A wheel's axle nut clamps a row of pieces, and this washer sits between two of them. Along the axle, from the wheel's middle, a hardened spacer ends at z = 38.5. Its end face is a narrow ring, 15.6 mm inside and 19.2 mm outside. At z = 41.5 a second washer begins, 26 mm across, with the fork plate behind it.

The axle here is 14 mm across with two flats 12 mm apart, and the washer must not turn on it. The clamp load is 16 kN and has to stay there for the wheel's life, under a drive torque that keeps reversing. Floors are hosed. Quantity: 20,000 a year.

The spacer's end is the hard spot. It has about 98 mm², so 16 kN presses with 163 MPa. Mild steel yields at 235 MPa, which leaves little in hand before the ring beds in and the clamp load fades. C45, hardened and tempered, has a good deal more. Zinc plating takes care of the water.

The washer is 3 mm thick to fill its place, and 25 mm across. The load spreads through it at about 30°, from the ring's 19.2 mm to some 22.7 mm on the next washer; the rim beyond that carries little.

Its hole follows the axle: 14.2 mm round and 12.2 mm between flats. It slips on with 0.1 mm of play at each side and cannot turn. The hole also stays inside the spacer's 15.6 mm, so the whole ring has metal under it.

A compound die pierces and blanks it in one stroke, which keeps hole and rim concentric.

The model, in build123d:

```python
"""Washer. It bears on the spacer, and backs the second washer, which the fork is clamped against.

z = 0 is the face on the spacer, 38.5 from the wheel's middle; +Z points to the fork.
"""

from build123d import *

THREAD_D = 14
FLATS = 12
WASHER_D, WASHER_T, WASHER_PLAY = 25, 3, 0.2


def flatted_hole():
    with BuildSketch() as hole:
        Circle((THREAD_D + WASHER_PLAY) / 2)
        Rectangle(FLATS + WASHER_PLAY, 2 * THREAD_D, mode=Mode.INTERSECT)
    return hole.sketch


hole = flatted_hole()
with BuildPart() as washer:
    with BuildSketch():
        Circle(WASHER_D / 2)
        add(hole, mode=Mode.SUBTRACT)
    extrude(amount=WASHER_T)

result = washer.part
```
